Two of these forks and a cross make the universal joint at each end of a simulator's leg, which carries 20 kN at peak and bends up to 45° either way; the yearly need is 72. Measured from its mounting face, the pivot axis lies 85 mm up, and on it two needle cups, Ø35 × 21, stand with their outer ends 57 mm from the middle, kept in by DIN 472 circlips, round a cross 68 mm long and 40 mm thick. The mounting face meets a seat with a Ø50 bore 4 mm deep and four M12 threads on Ø104 at 45° to the pivot axis, and the screws must go in with the joint assembled.

The hard case is a bent joint: at 45°, 20 × sin 45° = 14 kN pushes sideways on one ear. Each ear is 24 mm thick and 54 wide, less the corners that the turned Ø130 trims, with a 16 mm fillet at its root. Where the fillet starts, 55 mm below the pivot, bending is 14,100 × 55 / 4,900 mm³ = 158 MPa. That calls for alloy steel, 42CrMo4, rather than aluminium.

The flange, Ø130 × 14, and its 3 mm spigot are turned with the crown. The ears are then milled from two sides and bored in line, so both cups share one axis. Grooves for the circlips follow.

The ears stand 76 mm apart, 4 mm clear of the cross at each end. The screw holes lie beside them, and the M12 heads miss the ears by 0.8 mm. With the joint bent 15° away from a screw, a straight key reaches it. Nickel plating protects the bores without a thick coat.

CAD program (CadQuery, mm):

```python
"""Yoke."""

import math
import cadquery as cq


def sin(degrees):
    return math.sin(math.radians(degrees))


def cos(degrees):
    return math.cos(math.radians(degrees))


def ring(pcd, angles):
    """Points on a bolt circle."""
    return [(pcd / 2 * cos(a), pcd / 2 * sin(a)) for a in angles]


DIAGONALS = (45, 135, 225, 315)
YOKE_H, FLANGE_D, FLANGE_T = 85, 130, 14
SPIGOT_D, SPIGOT_H, SPIGOT_PLAY = 50, 3, 0.06
FLANGE_BOLTS = ring(104, DIAGONALS)  # four M12, between the ears of both yokes; bent 15 degrees away from one, the joint uncovers it for a straight driver
EAR_IN, EAR_OUT, EAR_R, EAR_FILLET, EAR_CROWN = 38, 62, 27, 16, (12, 7)
CUP_D = 35
CUP_END = 57
BORE_LEAD = 0.8
CLIP_GROOVE_W = 1.6  # DIN 472 for a bore of 35
CUP_CIRCLIP_GROOVE = 37  # groove diameter


def yoke_blank():
    spigot, rim, top, (inward, down) = (SPIGOT_D - SPIGOT_PLAY) / 2, FLANGE_D / 2, YOKE_H + EAR_R + 0.5, EAR_CROWN
    crown = [(rim, top - down), (rim - inward / 3, top - down / 2), (rim - inward, top)]
    outline = [(0, -SPIGOT_H), (spigot - 0.8, -SPIGOT_H), (spigot, 0.8 - SPIGOT_H), (spigot, 0), (rim - 1, 0), (rim, 1), *crown, (0, top)]
    return cq.Workplane("XZ").polyline(outline).close().revolve(360, (0, 0), (0, 1))


def cup_seat():
    """The bore of the +x ear, with its circlip groove and the chamfer at its mouth."""
    bore, groove, groove_end = CUP_D / 2, CUP_CIRCLIP_GROOVE / 2, CUP_END + CLIP_GROOVE_W
    outline = [
        (0, 0),
        (0, bore),
        (CUP_END, bore),
        (CUP_END, groove),
        (groove_end, groove),
        (groove_end, bore),
        (EAR_OUT - BORE_LEAD, bore),
        (EAR_OUT, bore + BORE_LEAD),
        (EAR_OUT, 0),
    ]
    return cq.Workplane("XZ", origin=(0, 0, YOKE_H)).polyline(outline).close().revolve(360, (0, 0), (1, 0))


ears = (
    cq.Workplane("YZ")
    .moveTo(-EAR_R, 0)
    .lineTo(-EAR_R, YOKE_H)
    .threePointArc((0, YOKE_H + EAR_R), (EAR_R, YOKE_H))
    .lineTo(EAR_R, 0)
    .close()
    .extrude(EAR_OUT, both=True)
)
gap = (
    cq.Workplane("XY")
    .box(2 * EAR_IN, 2 * FLANGE_D, 2 * YOKE_H)
    .edges("|Y")
    .fillet(EAR_FILLET)
    .translate((0, 0, FLANGE_T + YOKE_H))
)
flange = cq.Workplane("XY", origin=(0, 0, -SPIGOT_H)).box(
    2 * FLANGE_D, 2 * FLANGE_D, SPIGOT_H + FLANGE_T, centered=(True, True, False)
)
bolt_holes = cq.Workplane("XY").pushPoints(FLANGE_BOLTS).circle(13 / 2).extrude(FLANGE_T)

yoke = (
    ears.cut(gap)
    .union(flange)
    .intersect(yoke_blank())
    .cut(cup_seat())
    .cut(cup_seat().mirror("YZ"))
    .cut(bolt_holes)
)

result = yoke
```
